- Lower half of a folding rotor arm; it carries a motor and is also the landing leg. 1,200,000 a year.
- Datum: pivot axis, x toward the motor, z up from the floor.
- Hinge: fixed 3 mm boss; jaws at z 16.4 and 20.3, reaching x 4.6. Swing 88° by hand. The lower jaw has dimples 0.4 deep, 3.2 from the pivot, 2° beyond each stop; the arm must stay put at both.
- Motor: 6 x 15 can, upright at x 14.4, tail at z 8.1. Two 0.5 mm leads go from its tail to the hinge and round the boss.
- Upper half: meets at z 18.1, 4.2 wide; plate over the hinge at z 19.4; pocket 1.24 x 3.0 at x 10.2; spring loop outside the pod, opening 1.5 wide, catching face z 14.55.
- Rotor lift 0.1 N; the 25 g craft may fall 1 m onto its four legs.

The part has to spring, snap and take landings, so it is PA6, moulded with everything along one draw.

The pod is 7.3 mm across with a wall of about 0.55 mm. A ledge carries the can's rim, and four crush ribs grip it. Below, the pod steps down to a 2.2 mm round foot. A duct on the inner side, 1.7 mm wide inside, takes the leads up to the arm.

For the detent I slit a tongue 0.9 mm thick into the arm's floor, rooted at x 9.5, with a pip at x 3.2. It bends 0.5 mm between the dimples, a strain of about 3 x 0.9 x 0.5 / (2 x 6.3²) = 1.7 %.

Two keys in the upper half's pocket and a drum wall round the hinge make both halves bend together. A barb 1.3 mm wide takes the loop, with 0.15 mm to spare. The slim arm is still the craft's weak point: a flat 1 m fall on hard floor can bend it for good.

The part in FreeCAD (millimetres):

```python
"""Lower arm."""

import math

import FreeCAD as App
import Part
from FreeCAD import Vector

ARM = 14.4  # pivot to rotor
SEAM = 18.1  # arm half on arm half
PLAY = 0.1  # on each side of a moulded fit
BOSS_D = 3
ARM_W = 4.2
ARM_LOW = 16.5
ARM_HIGH = 20.3
ARM_SKIN = 0.9
EYE_R, DRUM_WALL, DRUM_END, DRUM_GAP = 2.8, 0.6, 2.2, 100
KEY_AT, ARM_KEY = 10.2, (1.2, 0.6, 1.1)  # with the drum's ends, two keys make the halves bend as one beam
TONGUE_TIP, TONGUE_ROOT, TONGUE_W, SLIT = 2.6, 9.5, (1.3, 2), 0.4
PIP_AT, PIP_R, PIP_SLOPE = 3.2, 0.6, 53
PIP_PRELOAD, PIP_RIDE = 0.25, 0.25  # the tongue's bend at either stop (0.7 N), and what it bends further between them (10 N mm to fold)
POD_D = 7.3
POD_LOW = 7.3
STEP_D, STEP_Z, HEEL_D, HEEL_Z, PEG_D = 5.9, 6.2, 5.2, 2.8, 2.2
DUCT_W = 3
DUCT_OUT = 4.7
DUCT_WALL = 0.65
DUCT_BEND = (2, 8.4)
BARB_Z = 14.7
BARB_W = 1.3
BARB_H = 0.4
RIB_R, RIB_BITE = 0.3, 0.045  # crush ribs in the motor's seat
MOTOR_D = 6
MOTOR_L = 15
MOTOR_Z = 23.1
UP = Vector(0, 0, 1)


def polar(r, degrees):
    return r * math.cos(math.radians(degrees)), r * math.sin(math.radians(degrees))


def polygon(points):
    """A face from its corners."""
    return Part.Face(Part.makePolygon(points + points[:1]))


def turned(outline):
    """A solid of revolution about z from (r, z) corners."""
    return polygon([Vector(r, 0, z) for r, z in outline]).revolve(Vector(0, 0, 0), UP, 360)


def pip():
    """The detent's pip under the arm."""
    high = PLAY + PIP_PRELOAD + PIP_RIDE
    return Part.makeCone(PIP_R - high / math.tan(math.radians(PIP_SLOPE)), PIP_R, high, Vector(PIP_AT, 0, ARM_LOW - high))


def pod_radius(z):
    return POD_D / 2 - abs(z - SEAM) * math.tan(math.radians(0.5))


def crush_ribs(d, z_seat, z_mouth, count, first):
    """Ribs in a bore that bite into a shaft of this diameter; they run out toward the mouth."""
    way = math.copysign(1, z_mouth - z_seat)
    rib = turned([(0, z_seat), (RIB_R, z_seat), (RIB_R, z_mouth - way), (RIB_R / 2, z_mouth), (0, z_mouth)])
    return [rib.translated(Vector(*polar(d / 2 + RIB_R - RIB_BITE, first + k * 360 / count), 0)) for k in range(count)]


def arm_half(skin):
    """The beam and the eye's plate of the arm half, from the seam down to its outer face at z = skin."""
    bore = BOSS_D / 2 + PLAY
    beam = Part.makeBox(ARM - DRUM_END, ARM_W, SEAM - skin, Vector(DRUM_END, -ARM_W / 2, skin))
    eye = Part.makeCylinder(EYE_R, ARM_SKIN, Vector(0, 0, skin))
    neck = Part.makeBox(DRUM_END, ARM_W, ARM_SKIN, Vector(0, -ARM_W / 2, skin))
    half = beam.multiFuse([eye, neck]).removeSplitter()
    return half.cut(turned([(0, skin), (bore + 0.2, skin), (bore, skin + 0.2), (bore, SEAM), (0, SEAM)]))


def duct_plan(inset, draft, z):
    """The duct's rounded outline at this height, drawn in by its draft."""
    r = 0.8 - inset - draft
    low, high = ARM - DUCT_OUT + inset + draft + r, ARM - draft - r
    side = DUCT_W / 2 - inset - draft - r
    centres = [(high, side), (low, side), (low, -side), (high, -side)]
    edges = []
    for k, (x, y) in enumerate(centres):
        edges.append(Part.makeCircle(r, Vector(x, y, z), UP, 90 * k, 90 * k + 90))
        dx, dy = polar(r, 90 * k + 90)
        x2, y2 = centres[(k + 1) % 4]
        edges.append(Part.makeLine(Vector(x + dx, y + dy, z), Vector(x2 + dx, y2 + dy, z)))
    return Part.Wire(edges)


def duct(end, inset=0.0):
    """The lead duct on the pod's inner side from the seam to z = end, or the room this far inside it. Its foot is round, as the leads lie."""
    low = end + inset
    draft = (SEAM - low) * math.tan(math.radians(0.5))
    body = Part.makeLoft([duct_plan(inset, draft, low), duct_plan(inset, 0, SEAM)], True, True)
    x, z = ARM - DUCT_BEND[0], DUCT_BEND[1]
    foot = Part.makeBox(DUCT_OUT, 2 * DUCT_W, DUCT_OUT, Vector(x - DUCT_OUT, -DUCT_W, z - DUCT_OUT))
    foot = foot.cut(Part.makeCylinder(DUCT_OUT - DUCT_BEND[0] - inset - 0.05, 2 * DUCT_W, Vector(x, -DUCT_W, z), Vector(0, 1, 0)))
    inner = Part.makeBox(DUCT_OUT, 2 * DUCT_W, DUCT_OUT, Vector(x + inset, -DUCT_W, z - DUCT_OUT))
    return body.cut(foot).cut(inner)


def tongue_plan(grow=0.0):
    tip, root = (wide / 2 + grow for wide in TONGUE_W)
    return polygon([Vector(TONGUE_TIP - grow, -tip, ARM_LOW), Vector(TONGUE_ROOT, -root, ARM_LOW),
                    Vector(TONGUE_ROOT, root, ARM_LOW), Vector(TONGUE_TIP - grow, tip, ARM_LOW)])


def arm_keys():
    """Where the two keys stand on the lower half, on either side of the leads."""
    return [(KEY_AT, side * ((DUCT_W + ARM_KEY[1]) / 2 - DUCT_WALL)) for side in (-1, 1)]


tail, seat, floor = MOTOR_Z - MOTOR_L, MOTOR_D / 2, ARM_LOW + ARM_SKIN
duct_end = DUCT_BEND[1] + DUCT_BEND[0] - DUCT_OUT
to_rotor = Vector(ARM, 0, 0)

# the drum's wall rises to the upper half's plate
rise = ARM_HIGH - ARM_SKIN - floor
slot_w = TONGUE_W[0] + 2 * SLIT
drum = Part.makeCylinder(EYE_R, rise, Vector(0, 0, floor))
drum = drum.fuse(Part.makeBox(DRUM_END, ARM_W, rise, Vector(0, -ARM_W / 2, floor)))
drum = drum.cut(Part.makeBox(EYE_R, ARM_W, rise, Vector(DRUM_END, -ARM_W / 2, floor)))
drum = drum.cut(Part.makeBox(EYE_R, slot_w, rise, Vector(0, -slot_w / 2, floor)))
drum = drum.cut(Part.makeCylinder(EYE_R - DRUM_WALL, rise, Vector(0, 0, floor)))
gap = polygon([Vector(0, 0, floor), Vector(*polar(2 * EYE_R, 180 - DRUM_GAP / 2), floor), Vector(*polar(2 * EYE_R, 180 + DRUM_GAP / 2), floor)])
drum = drum.cut(gap.extrude(Vector(0, 0, rise)))

# pod
peg_r = PEG_D / 2
peg_low, peg_high = Vector(peg_r, 0, peg_r), Vector(peg_r + 0.05, 0, HEEL_Z)
heel = Vector(HEEL_D / 2, 0, STEP_Z - 1.4)
nose_x, nose_z = polar(peg_r, -45)
chord = (heel - peg_high).normalize()
bulge = (peg_high + heel) * 0.5 + Vector(chord.z, 0, -chord.x) * 0.4
outline = [
    Part.Arc(Vector(0, 0, 0), Vector(nose_x, 0, peg_r + nose_z), peg_low).toShape(),
    Part.makeLine(peg_low, peg_high),
    Part.Arc(peg_high, bulge, heel).toShape(),
]
outline += Part.makePolygon([
    heel, Vector(HEEL_D / 2 + 0.05, 0, STEP_Z - 0.3), Vector(STEP_D / 2, 0, STEP_Z), Vector(STEP_D / 2 + 0.05, 0, POD_LOW - 0.3),
    Vector(pod_radius(POD_LOW), 0, POD_LOW + 0.3), Vector(POD_D / 2, 0, SEAM), Vector(0, 0, SEAM), Vector(0, 0, 0),
]).Edges
pod = Part.Face(Part.Wire(outline)).revolve(Vector(0, 0, 0), UP, 360).translated(to_rotor)

arm = arm_half(ARM_LOW).fuse(duct(duct_end)).fuse(drum).fuse(pod).removeSplitter()

# seat of the 6 mm can, with a ledge under its rim
arm = arm.cut(turned([(0, HEEL_Z + 0.8), (1.1, HEEL_Z + 0.9), (1.9, STEP_Z - 1.2), (2, STEP_Z), (2.4, POD_LOW), (2.5, tail), (seat + 0.02, tail),
                      (seat + 0.02, tail + 3.5), (seat + 0.08, SEAM), (0, SEAM)]).translated(to_rotor))
arm = arm.cut(duct(duct_end, DUCT_WALL))
# from the duct into the channel
channel_w = DUCT_W - 2 * DUCT_WALL
arm = arm.cut(Part.makeBox(ARM - TONGUE_ROOT, channel_w, SEAM - floor, Vector(TONGUE_ROOT, -channel_w / 2, floor)))
arm = arm.cut(tongue_plan(SLIT).extrude(Vector(0, 0, SEAM - ARM_LOW)))
arm = arm.fuse(tongue_plan().extrude(Vector(0, 0, ARM_SKIN)))

for x, y in arm_keys():
    key = Part.makeBox(*ARM_KEY, Vector(x - ARM_KEY[0] / 2, y - ARM_KEY[1] / 2, SEAM))
    top = [e for e in key.Edges if e.CenterOfMass.z > SEAM + ARM_KEY[2] - 0.01]
    arm = arm.fuse(key.makeChamfer(0.15, top))
arm = arm.removeSplitter()

ribs = [rib.translated(to_rotor) for rib in crush_ribs(MOTOR_D, tail, tail + 3.4, 4, 45)]
rim = ARM + POD_D / 2
barb = polygon([Vector(rim - 0.3, -BARB_W / 2, BARB_Z), Vector(rim + 0.05 + BARB_H, -BARB_W / 2, BARB_Z),
                Vector(rim + 0.05 + BARB_H, -BARB_W / 2, BARB_Z + 0.4), Vector(rim - 0.3, -BARB_W / 2, BARB_Z + 2)])
arm = arm.multiFuse([pip()] + ribs + [barb.extrude(Vector(0, BARB_W, 0))])

result = arm
Part.show(result)
```
